This part is the rear half of a robot's forearm. It turns with the roll joint, and the torch cable runs inside it. z runs forward along the roll axis; the elbow's front is at z = -2.
- Behind: a drive flange, 160 mm diameter, face at z = 11, eight M6 threads on 144 mm, and a 6 mm dowel that stands out 6 mm, 72 mm to the right of the axis.
- In front: the forearm's fork, face at z = 269, with a 60 mm register 4.5 mm deep, eight M6 threads on 78 mm, and a 6 mm dowel hole 7 mm deep, 39 mm to the left of the axis.
- Roll zero: a 5 mm notch in the elbow's front, to the left of the axis, for a gauge key that also goes into this part.
- Torch cable: 24 mm, on the axis at the front, with slack to store here. A 12 mm harness, whose plugs need a 17 mm hole, leaves 37 mm above the axis.
- Roll stop: a 32 mm buffer on an M10 screw, 88 mm below the axis at z = 23. A fixed finger reaches to z = 44 at 98 mm radius.
- Peak bending: 670 N m.
- As light as practical, and slim towards the front.
- 300 a year.

A hollow cone suits a wide joint behind, a slim one in front, and a cable that needs room to snake. It is cored and sand cast in A356, then turned at both ends so that the registers run true.

The outside falls from 168 to 108 mm. The inside stays 94 mm or more, with about 7 mm of wall at the front. There, even the full 670 N m gives 670,000 / 52,700 = 13 N/mm².

The root drops 11 mm over the drive flange. Eight flutes in the cone make room for its screws, with 15 mm of metal under each head.

The front is a 16 mm wall with a 60 mm spigot, a 54 mm hole for the cable and a 17 mm hole for the harness. The fork's screws go in from inside, through the open root, so the slim end needs no outer flange. A block below the root carries the buffer.

The part in CadQuery (millimetres):

```python
"""Forearm neck. z runs forward along the roll axis, J4, and y is up. Ways and views are named as if the neck stood on its root: UP looks forward, RIGHT looks down."""

import math
import cadquery as cq

FOREARM = 1040  # J3 to the wrist centre, along J4
DRAFT = 1.5
STOCK = 3  # on cast faces that are machined


def box_outline(x0, x1, y0, y1, r):
    return [(x1 - r, y0 + r, r), (x1 - r, y1 - r, r), (x0 + r, y1 - r, r), (x0 + r, y0 + r, r)]


def arcs_of(outline, z, inset=0):
    """An outline is a band laid anticlockwise round circles (x, y, r). Gives each circle's arc at height z: start, middle, end."""
    circles, headings, out = [(x, y, r - inset) for x, y, r in outline], [], []
    for (x0, y0, r0), (x1, y1, r1) in zip(circles, circles[1:] + circles[:1]):
        headings.append(math.atan2(y1 - y0, x1 - x0) - math.asin((r1 - r0) / math.hypot(x1 - x0, y1 - y0)))
    for (x, y, r), come, go in zip(circles, headings[-1:] + headings, headings):
        turn = (go - come) % math.tau
        out.append([(x + r * math.sin(a), y - r * math.cos(a), z) for a in (come, come + turn / 2, go)])
    return out


def outline_wire(outline, z, inset=0):
    arcs = arcs_of(outline, z, inset)
    edges = []
    for a, b in zip(arcs, arcs[1:] + arcs[:1]):
        edges += [cq.Edge.makeThreePointArc(*a), cq.Edge.makeLine(a[2], b[0])]
    return cq.Wire.assembleEdges(edges)


def drafted(outline, start, end):
    """The outline drawn from height start to end with draft."""
    taper = abs(end - start) * math.tan(math.radians(DRAFT))
    return cq.Solid.makeLoft([outline_wire(outline, start), outline_wire(outline, end, taper)], True)


def turned(profile):
    """A profile of (diameter, height) or (diameter, height, fillet) revolved about z."""
    sketch = cq.Sketch().polygon([(p[0] / 2, p[1]) for p in profile + profile[:1]])
    for d, h, r in (p for p in profile if len(p) == 3):
        corner = cq.selectors.NearestToPointSelector((d / 2, h, 0))
        sketch = sketch.reset().vertices(corner).fillet(r).reset()
    return cq.Workplane("XZ").placeSketch(sketch).revolve(360, (0, 0, 0), (0, 1, 0))


PITCH = {3: 0.5, 4: 0.7, 5: 0.8, 6: 1, 8: 1.25, 10: 1.5, 12: 1.75}
CLEARANCE = {3: 3.4, 4: 4.5, 5: 5.5, 6: 6.6, 8: 9, 10: 11, 12: 13.5, 16: 18}
DRILL_POINT = 0.18  # height of a 140 degree point, in diameters
REAM_UNDER = 0.2
DOWELS = {4: 10, 6: 12, 8: 20}  # diameter and length; each is pressed half way into one part, and slides into the other
ZERO, NOTCH_DEPTH = 5, 3  # each axis has two holes or notches that line up at its zero, where a 5 mm gauge pin or key goes into both


def stepped_hole(d, depth, pilot_d, pilot_depth):
    """A hole down from the origin, whose drilling goes on past its full diameter."""
    return turned([(0, 0), (0, -pilot_depth - DRILL_POINT * pilot_d), (pilot_d, -pilot_depth), (pilot_d, -depth), (d, -depth), (d, 0)])


def dowel_hole(d, sliding=False, past=1.5):
    depth = DOWELS[d] / 2 + sliding
    return stepped_hole(d, depth, d - REAM_UNDER, depth + past)


def tapped_hole(m, depth):
    return stepped_hole(m, depth, m - PITCH[m], depth + 2.5 * PITCH[m])


ROLL_FRONT = 199
DRIVE_D = 160
DRIVE_T = 12
NECK_BOLT_CIRCLE = (144, 8, 22.5)
DRIVE_X = ROLL_FRONT + 1 + DRIVE_T
NECK_X, FORK_X = ROLL_FRONT + 2, -570  # the neck's root on the elbow; the fork's root from the wrist centre
NECK_L, NECK_ROOT_D, NECK_D, NECK_BOLT_Z = FOREARM + FORK_X - NECK_X, 168, 108, 26
NECK_FLANGE_T, CABLE_BORE, SPIGOT = 16, 54, (60, 4)
NECK_SEAT_Z = DRIVE_X - NECK_X
FORK_BOLT_CIRCLE = (78, 8, 22.5)
HARNESS_Z = 37
HARNESS_HOLE = 17
NECK_STOP = (0, -88, 23)
NECK_ROOT = [(DRIVE_D + 1.6, 0), (DRIVE_D, 0.8), (DRIVE_D, NECK_SEAT_Z), (100, NECK_SEAT_Z)]  # turned: the register on the drive flange
NECK_FRONT = [(SPIGOT[0] - 1.64, NECK_L + SPIGOT[1]), (SPIGOT[0] - 0.04, NECK_L + SPIGOT[1] - 0.8), (SPIGOT[0] - 0.04, NECK_L), (NECK_D + 6, NECK_L)]  # turned: the spigot for the fork
NECK_INNER_D = 92


def neck_skin():
    top = NECK_L + SPIGOT[1] + 2
    skin = turned([(0, -STOCK), (NECK_ROOT_D + 2, -STOCK), (NECK_ROOT_D, 35, 60), (NECK_D + 4, 172, 300), (NECK_D, NECK_L + STOCK), (SPIGOT[0] + 8, NECK_L + STOCK), (SPIGOT[0] + 6, top), (0, top)])
    lug = drafted(box_outline(-16, 16, NECK_STOP[1] - STOCK - 1, -50, 5), -STOCK, NECK_STOP[2] + 17)
    skin = skin.union(cq.Workplane(obj=lug).edges(">Z").fillet(4))

    flute = drafted([(NECK_BOLT_CIRCLE[0] / 2, 0, 15), (110, 0, 16)], 190, NECK_BOLT_Z + 2)
    flutes = cq.Compound.makeCompound([flute.rotate((0, 0, 0), (0, 0, 1), 22.5 + 45 * k) for k in range(8)])
    surface = skin.val().Shells()[0]

    def at_mouth(edge):
        """Whether an edge is where a flute runs out of the skin."""
        if edge.Length() < 0.1:
            return False
        middle = cq.Vertex.makeVertex(*edge.positionAt(0.5).toTuple())
        return surface.distance(middle) < 0.01 and flutes.distance(middle) < 0.01

    return skin.cut(flutes).edges().filter(at_mouth).fillet(3)


def neck_room():
    under, bore = NECK_L - NECK_FLANGE_T - 2, CABLE_BORE - 2 * STOCK
    return turned([(0, -STOCK), (104, -STOCK), (102, 110, 200), (NECK_INNER_D + 2, 170, 200), (NECK_INNER_D + 2, under), (bore, under), (bore, NECK_L + 10), (0, NECK_L + 10)])


def bolt_circle(z, pcd, count, start):
    return cq.Workplane(origin=(0, 0, z)).polarArray(pcd / 2, start, 360, count)


under, top = NECK_L - NECK_FLANGE_T, NECK_L + SPIGOT[1]
neck = neck_skin().cut(neck_room())
neck = neck.cut(turned([(100, -5), (200, -5), (200, 0), *NECK_ROOT]))
neck = neck.cut(turned([(0, under - 4), (NECK_INNER_D, under - 4), (NECK_INNER_D, under), (CABLE_BORE, under), (CABLE_BORE, top), *NECK_FRONT, (NECK_D + 6, top + 5), (0, top + 5)]))

# Seats of the J4 screws
neck = neck.cut(bolt_circle(NECK_BOLT_Z, *NECK_BOLT_CIRCLE).circle(20 / 2).extrude(STOCK))
# J4 screws
neck = neck.cut(bolt_circle(NECK_SEAT_Z, *NECK_BOLT_CIRCLE).circle(CLEARANCE[6] / 2).extrude(NECK_BOLT_Z - NECK_SEAT_Z + STOCK))
# Dowel of the drive flange
neck = neck.cut(dowel_hole(6, True).rotate((0, 0, 0), (1, 0, 0), 180).translate((-NECK_BOLT_CIRCLE[0] / 2, 0, NECK_SEAT_Z)))
# Zero of J4
notch_start, notch_end = DRIVE_D / 2 - 3, NECK_ROOT_D / 2 + 4
neck = neck.cut(
    cq.Workplane(origin=((notch_start + notch_end) / 2, 0, -1))
    .slot2D(notch_end - notch_start + ZERO, ZERO)
    .extrude(NOTCH_DEPTH + 1)
)
# Dowel of the fork
neck = neck.cut(dowel_hole(6).translate((FORK_BOLT_CIRCLE[0] / 2, 0, NECK_L)))
# Fork screws
neck = neck.cut(bolt_circle(under - 1, *FORK_BOLT_CIRCLE).circle(CLEARANCE[6] / 2).extrude(NECK_FLANGE_T + 1))
# Way of the wrist harness
neck = neck.cut(cq.Workplane(origin=(0, HARNESS_Z, under - 1)).circle(HARNESS_HOLE / 2).extrude(NECK_FLANGE_T + SPIGOT[1] + 1))
# Seat of the buffer
neck = neck.cut(cq.Workplane("XZ", origin=NECK_STOP).circle(44 / 2).extrude(STOCK + 2))
# Buffer
neck = neck.cut(tapped_hole(10, 20).rotate((0, 0, 0), (1, 0, 0), 90).translate(NECK_STOP))

result = neck
```
